This link joins a robot's shoulder and elbow: parallel axes 570 mm apart, both gear outputs in one plane on its inner side. Angles run from the shoulder-to-elbow line, rearward.

- Shoulder: 128 face, neck 150 lying 4 back, heads of the case's screws 10 back, out to 181 across; nine M10 on a 96 circle, at 0, ±22° and every 120°; 8 mm pin, radius 48, at 180°. Peak 1380 N m.
- Elbow: 100 face, neck 118 likewise, heads 11 back, out to 143; nine M8 on 79, ±24°; 8 mm pin, radius 32, at 50°. Peak 412 N m.
- Shoulder buffers, 35 and 39 inboard of the plane: one 107 behind, 39 below, facing up and 20° rearward, stops it 87° back from upright; one 59 ahead, 127 below, facing forward, 157° forward.
- Elbow pad: 24 square, its middle 5 inboard of the plane, caught at radius 105, 111°. Folded, a 24 mm pin rests on the front flank, 78 short of the elbow.
- Outside: two conduit holders, M6 58 apart.

Screws enter from outside. The gears hold grease, sealed by O-rings in their output faces, with an M10 plug on each axis. Limit 10 kg. Oily air. 300 yearly.

Under 10 kg at this length calls for a hollow light-alloy link. It is sand cast in A356 round one core and heat treated to T6. At mid-length it is a box 112 mm wide and 86 deep, with walls of 8 to 10 mm. Two windows in the inner face carry the core and let the sand out.

Each hub has a 23 mm floor between gear and screw heads. The shoulder's nine M10, tightened to 30 kN over hardened washers, hold 9 × 30 × 0.15 × 0.048 = 1.9 kN m by friction, above the 1.38 peak. Scooped pockets on the outer side let a key reach them.

A wedge cast on the inner face has one flank for each shoulder buffer, angled to land flat. A lug beside the elbow catches its pad.

Both hubs are milled in one set-up, which keeps the axes parallel. Seats 3 mm deep centre the gears, and reliefs clear their necks by 2 mm all round.

The part in CadQuery (millimetres):

```python
"""Lower arm. x runs from the shoulder's axis to the elbow's, y rearward, z outward; the plane of the gear outputs is z = 107."""

import math
import cadquery as cq

SHOULDER_OUT = 165
ARM_L = 570
ARM_BACK = 85
ARM_FORWARD = 155
ARM_OVERRUN = 2
DRAFT = 1.5
LEAD_IN = 0.6  # chamfer on seats and spigots
PAD = (24, 24, 10)
PITCH = {6: 1, 8: 1.25, 10: 1.5}
CLEAR = {8: 9, 10: 11}


def in_threes(step):
    return tuple(a + b for a in (0, 120, 240) for b in (-step, 0, step))


# Reducer units, each with its own output bearing; the dowel is in the output face: diameter, depth, radius, angle
MAIN_GEAR = dict(neck=150, out=128, out_pcd=96, out_screw=10, out_angles=in_threes(22), dowel=(8, 11, 48, 180))
ELBOW_GEAR = dict(neck=118, out=100, out_pcd=79, out_screw=8, out_angles=in_threes(24), dowel=(8, 11, 32, 50))
FRONT_BOSS = (214, -68, 88, 28)  # carries the shoulder's front buffer: tip ahead of the robot's upright axis, y (the arm's -z), height over the turntable's underside, diameter
LEDGE = (200, 114, -72)  # carries its rear buffer: angle of the buffer's face about the shoulder's axis, from straight ahead over the top, radius and y (the arm's -z) of its middle
CLAMP_PITCH = 58
ARM_IN, ARM_SEAT, ARM_FLOOR, ARM_PARTING, ARM_WALL = 98, 107, 130, 112, 8
ARM_ROWS = [(0, 86, 148, 5), (30, 83, 155, 5), (65, 75, 167, 6), (105, 66, 178, 9), (155, 60, 182, 14), (220, 57, 182, 17), (285, 56, 182, 18),
            (350, 57, 182, 17), (410, 60, 182, 13), (460, 64, 178, 7), (505, 68, 164, 5), (540, 70, 153, 5), (ARM_L, 71, 146, 5)]
ARM_SCOOPS = [(0, 77, 80, 61, 160), (ARM_L, 63, 463, 55, 168)]  # hub, radius, end, half width there, and the ramp's height 6 past the end; the shoulder's is too short for a ramp
ARM_HOLLOW = [(92, 58, 122, 163), (155, 50, 122, 173), (180, 49, 104, 173), (285, 46, 104, 173), (380, 49, 104, 173), (410, 50, 104, 166), (450, 53, 104, 164),
              (488, 55, 104, 139)]  # x, half width, floor, roof
ARM_WINDOWS, ARM_FACED = (222, 335), (93, 85)
ARM_CLAMPS, ARM_CLAMP_Y, ARM_PAD = (108, 416), -5, 184
ARM_DOG = (103, 156, 60)  # cast on the inner face, it meets the shoulder's two buffers: radii and the z of its tip
ARM_LUG = (56, 112, 54)  # angle from the arm, reach, width

X, Y, Z = cq.Vector(1, 0, 0), cq.Vector(0, 1, 0), cq.Vector(0, 0, 1)
CENTRE = [(0, 0)]


def face(normal, *origin):
    return cq.Plane(origin, xDir=Y if normal.x else X, normal=normal)


def polar(r, angle):
    return r * math.cos(math.radians(angle)), r * math.sin(math.radians(angle))


def circle_of(pcd, angles):
    return [polar(pcd / 2, a) for a in angles]


def corners(w, h, x=0.0, y=0.0):
    return [(x + i * w / 2, y + j * h / 2) for i, j in ((1, 1), (-1, 1), (-1, -1), (1, -1))]


def rounded(wire, points, radii):
    """The flat wire with its corners at these points rounded."""
    flat = cq.Face.makeFromWires(wire)
    for point, radius in zip(points, radii):
        if radius:
            corner = min(flat.Vertices(), key=lambda v: math.dist(v.toTuple()[:2], point))
            flat = flat.fillet2D(radius, [corner])
    return flat.outerWire()


def outline_of(points, radii, plane):
    """A closed outline; radii: one for each corner, or one for all."""
    radii = radii if isinstance(radii, (list, tuple)) else [radii] * len(points)
    wire = cq.Wire.makePolygon([cq.Vector(*point) for point in points], close=True)
    return rounded(wire, points, radii).moved(plane.location)


def drafted(outline, height, draft):
    """A level outline drawn up (or down, if the height is negative), narrowing by the draft."""
    shrink = abs(height) * math.tan(math.radians(draft))
    end = outline.offset2D(-shrink, "intersection")[0].moved(cq.Location(cq.Vector(0, 0, height)))
    return cq.Solid.makeLoft([outline, end], True)


def drill(body, plane, spots, d, depth, kind="through"):
    """Takes holes out of the body. They enter a face, whose normal points out of the metal.
    kind: "through", "tap" (blind), "tap through", "ream" (blind), "ream through", "sink" (flat floor) or "seat" (a fit, with a lead-in)."""
    r = d / 2
    wall = [(r + LEAD_IN, 0), (r, -LEAD_IN)] if kind == "seat" else [(r, 0)]
    floor = [(0, -depth)]
    if kind in ("tap", "ream"):
        core = r - (PITCH[d] / 2 if kind == "tap" else 0.1)
        pilot = depth + (2.5 * PITCH[d] if kind == "tap" else 1)  # how deep the drill's full diameter goes
        floor = [(core, -depth), (core, -pilot), (0, -pilot - core * math.tan(math.radians(20)))]
    cutter = cq.Workplane("XZ").polyline([(0, 0), *wall, (r, -depth), *floor]).close().revolve(360, (0, 0), (0, 1)).val()
    return body.cut(cq.Workplane(plane).pushPoints(spots).eachpoint(lambda loc: cutter.moved(loc), True))


def skim(body, plane, width=900, height=900, rise=20):
    """Faces the body down to the plane, within a rectangle."""
    return body.cut(cq.Workplane(plane).box(width, height, rise, centered=(True, True, False)))


ARM_FACES = [face(-Z, 0, 0, ARM_IN), face(-Z, ARM_L, 0, ARM_IN)]
ARM_CLAMP_SPOTS = [(x, ARM_CLAMP_Y + side * CLAMP_PITCH / 2) for x in ARM_CLAMPS for side in (-1, 1)]


def arm_section(x, half, top, r, low=ARM_IN - 2, half_only=False):
    """A rounded section across the arm, widest at the parting, with draft to both faces."""
    lean = math.tan(math.radians(DRAFT))
    side = [(half - lean * (ARM_PARTING - low), low), (half, ARM_PARTING), (half - lean * (top - ARM_PARTING), top)]
    other = [(0, top), (0, low)] if half_only else [(-y, z) for y, z in side[::-1]]
    return outline_of(side + other, [5, 0, r] + ([0, 0] if half_only else [r, 0, 5]), face(X, x, 0, 0))


def arm_scoop(hub, r, end, half, rise):
    """The pocket at one end of the arm: level round the hub, then, if it is long enough, a ramp up to its blunt end."""
    way = 1 if end > hub else -1
    floor, knee = ARM_FLOOR + 2, hub + way * (r - 4)
    plan = (
        cq.Workplane("XY")
        .moveTo(hub, r - 1)
        .threePointArc((hub - way * (r - 1), 0), (hub, 1 - r))
        .lineTo(end, -half)
        .lineTo(end, half)
        .close()
        .val()
    )
    plan = rounded(plan, [(end, -half), (end, half)], [10, 10]).moved(cq.Location(cq.Vector(0, 0, floor)))
    scoop = cq.Workplane(obj=drafted(plan, 70, -DRAFT))
    if way * (end - knee) > 20:
        ramp = [(knee, floor), (end + 6 * way, rise), (end + 6 * way, floor - 5), (knee, floor - 5)]
        scoop = scoop.cut(cq.Workplane("XZ").polyline(ramp).close().extrude(100, both=True))
    return scoop


def arm_dog():
    """A wedge whose two flanks lie flat on the shoulder's buffers, each a little past its end of the range."""
    inner, outer, tip = ARM_DOG
    rear, front = LEDGE[0] - (90 + ARM_BACK + ARM_OVERRUN), ARM_FORWARD + ARM_OVERRUN - 90
    ahead = FRONT_BOSS[0] + PAD[2] - SHOULDER_OUT
    flank = [polar(r, front - math.degrees(math.acos(ahead / r))) for r in (inner, outer)]
    plan = outline_of([polar(inner, rear), *flank, polar(outer, rear - 8), polar(outer - 24, rear)], 3, face(Z, 0, 0, -LEDGE[2]))
    dog = cq.Workplane(obj=drafted(plan, tip + LEDGE[2], DRAFT))
    return dog.union(drafted(plan, ARM_IN + 2 + LEDGE[2], -DRAFT))


def arm_body():
    """The lower arm's outside as cast: one loft from hub to hub, a scoop at each end, the shoulder's dog, the lug at the elbow and the clamps' pads."""
    body = cq.Workplane(obj=cq.Solid.makeLoft([arm_section(*row) for row in ARM_ROWS]))
    for row, axis in ((ARM_ROWS[0], [(0, 0), (0, 1)]), (ARM_ROWS[-1], [(0, 1), (0, 0)])):
        half_section = cq.Workplane(face(X, row[0], 0, 0)).add(arm_section(*row, half_only=True)).toPending()
        body = body.union(half_section.revolve(180, *axis))
    for scoop in ARM_SCOOPS:
        body = body.cut(arm_scoop(*scoop))
    body = body.union(arm_dog())
    angle, reach, width = ARM_LUG
    lug = outline_of([(58, -width / 2 - 6), (reach, 7 - width / 2), (reach, width / 2 - 7), (58, width / 2 + 6)], [0, 10, 10, 0],
                     cq.Plane((ARM_L, 0, ARM_PARTING), xDir=(*polar(1, 180 - angle), 0), normal=(0, 0, 1)))
    body = body.union(drafted(lug, 12, 2 * DRAFT)).union(drafted(lug, -12, 2 * DRAFT))
    for x in ARM_CLAMPS:
        pad = outline_of(corners(30, CLAMP_PITCH + 20, x, ARM_CLAMP_Y), 8, face(Z, 0, 0, ARM_PAD - 20))
        body = body.union(drafted(pad, 22, 2 * DRAFT))
    return body


def arm_room():
    """The box section's hollow, and the two windows on the inner face that carry its core."""
    sections = [outline_of([(-half, floor), (half, floor), (half, roof), (-half, roof)], 11, face(X, x, 0, 0)) for x, half, floor, roof in ARM_HOLLOW]
    room = cq.Workplane(obj=cq.Solid.makeLoft(sections, True))
    for x in ARM_WINDOWS:
        window = cq.Workplane("XY", origin=(x, 0, ARM_IN + 2 * ARM_WALL)).slot2D(76, 50).val()
        room = room.union(drafted(window, -45, 2 * DRAFT))
    return room


arm = arm_body().cut(arm_room())
for hub, half in zip(ARM_FACES, ARM_FACED):
    arm = skim(arm, hub, 2 * half)
arm = skim(arm, face(Z, 0, 0, ARM_PAD), 1400, 200)

for under, gear in zip(ARM_FACES, (MAIN_GEAR, ELBOW_GEAR)):
    x = under.origin.x
    seat = face(-Z, x, 0, ARM_SEAT)
    arm = drill(arm, under, CENTRE, gear["neck"] + 4, ARM_SEAT - ARM_IN - 3, "sink")
    arm = drill(arm, face(-Z, x, 0, ARM_SEAT - 3), CENTRE, gear["out"], 3, "seat")
    arm = drill(arm, seat, circle_of(gear["out_pcd"], gear["out_angles"]), CLEAR[gear["out_screw"]], ARM_FLOOR - ARM_SEAT)
    u, v = polar(*gear["dowel"][2:])  # seen from over the reducer's output face
    arm = drill(arm, seat, [(u, -v)], 8, *((10, "ream") if gear is MAIN_GEAR else (ARM_FLOOR - ARM_SEAT, "ream through")))
    arm = drill(arm, face(Z, x, 0, ARM_FLOOR + 8), CENTRE, gear["out_pcd"] + 34, 8, "sink")
arm = drill(arm, face(Z, 0, 0, ARM_FLOOR), [(0, 0), (ARM_L, 0)], 10, ARM_FLOOR - ARM_SEAT, "tap through")  # grease
arm = drill(arm, face(Z, 0, 0, ARM_PAD), ARM_CLAMP_SPOTS, 6, 13, "tap")  # clamps

result = arm
```
